Inside a bench shaker, an open-frame mains supply and the wires behind the mains inlet need a guard against drips and against the rotor beside them. Up to 25 ml can be spilled above. The supply needs air.

Measure from the motor axis on top of the base plate: x to the right, y to the rear.

- Supply: x 50.6 to 101.4, y -62 to 14, top at z 31.6.
- Inlet and switch: x 49.6 to 103.5, from y 59 back, top at z 37.5.
- Rear panel: inner face at y 81.8; its 1.2 mm foot covers the base from y 68.
- Base: M3 threads at x 39.5 and 112.5, y ±16.
- Rotor: radius 42, up to z 35. Above it a carrier orbits, underside at z 44.1.
- Crank seats: 31 mm across, at x 123.5, y ±45. A 7 mm spring stands between them at y 0.

We need 1,500 a year.

The guard has to shed liquid, keep wires from the rotor and still let air in. One blank of 1.21 mm galvanised steel, laser-cut and bent four times, makes roof, walls and feet without a seam or hole above live parts. The sheet brings its own zinc, so it needs no paint.

- **Height 40 mm.** Inside, 38.8 mm remain: 1.3 mm over the inlet and 7.2 mm over the supply.
- **Width 60 mm over the walls.** They stand 4 mm from the rotor and 2 mm from the crank seats.
- **Length 149 mm.** The roof ends 0.75 mm short of the rear panel, which closes that end, and reaches about 6 mm past the supply in front. The front end stays open.
- **Feet 46 mm long, 12 mm wide.** The right one fits between the crank seats; each takes two screws. Beyond them the walls stop 3 mm above the base. Air enters there, and the rear panel's foot passes beneath.

The model, in CadQuery:

```python
"""Supply cover. Roofs the supply and the mains wires, and walls them off from the rotor; air passes under its sides.

The origin lies on top of the base, midway between the feet: 76 mm to the right of the motor axis.
"""

import cadquery as cq

BASE_W = 186
M3_CLEAR = 3.4
CASE_T = 1.21
CASE_BEND = 1.21
RELIEF = 0.6
CASE_R = CASE_BEND + CASE_T
REAR_PLAY = 0.75
COVER_L, COVER_W, COVER_H, COVER_FOOT, COVER_HOLES = 149, 60, 40, (12, 46), (73, 32)
AXIS_Y = 10
COVER_REAR = BASE_W / 2 - CASE_T - REAR_PLAY - AXIS_Y  # from the middle of its feet

leg, toe, low, high = COVER_W / 2, COVER_W / 2 + COVER_FOOT[0], CASE_T / 2, COVER_H - CASE_T / 2
cover = (
    cq.Workplane("XZ")
    .workplane(offset=-COVER_REAR)
    .polyline([
        (-toe, 0), (-leg + CASE_T, 0), (-leg + CASE_T, COVER_H - CASE_T),
        (leg - CASE_T, COVER_H - CASE_T), (leg - CASE_T, 0), (toe, 0),
        (toe, CASE_T), (leg, CASE_T), (leg, COVER_H),
        (-leg, COVER_H), (-leg, CASE_T), (-toe, CASE_T),
    ])
    .close()
    .extrude(COVER_L)
)

# the inside of each bend, then its outside
cover = (
    cover.edges("|Y")
    .filter(lambda e: abs(e.Center().x) < leg + 1 and low < e.Center().z < high)
    .fillet(CASE_BEND)
)
cover = (
    cover.edges("|Y")
    .filter(lambda e: abs(e.Center().x) < leg + 1 and not low < e.Center().z < high)
    .fillet(CASE_R)
)

feet_ends = (
    cq.Workplane("XY")
    .pushPoints([(0, -(COVER_L + COVER_FOOT[1]) / 2), (0, (COVER_L + COVER_FOOT[1]) / 2)])
    .box(2 * toe, COVER_L, CASE_R + RELIEF, centered=(True, True, False))
)
holes = cq.Workplane("XY").rarray(*COVER_HOLES, 2, 2).circle(M3_CLEAR / 2).extrude(COVER_H, both=True)

result = cover.cut(feet_ends).cut(holes)
```
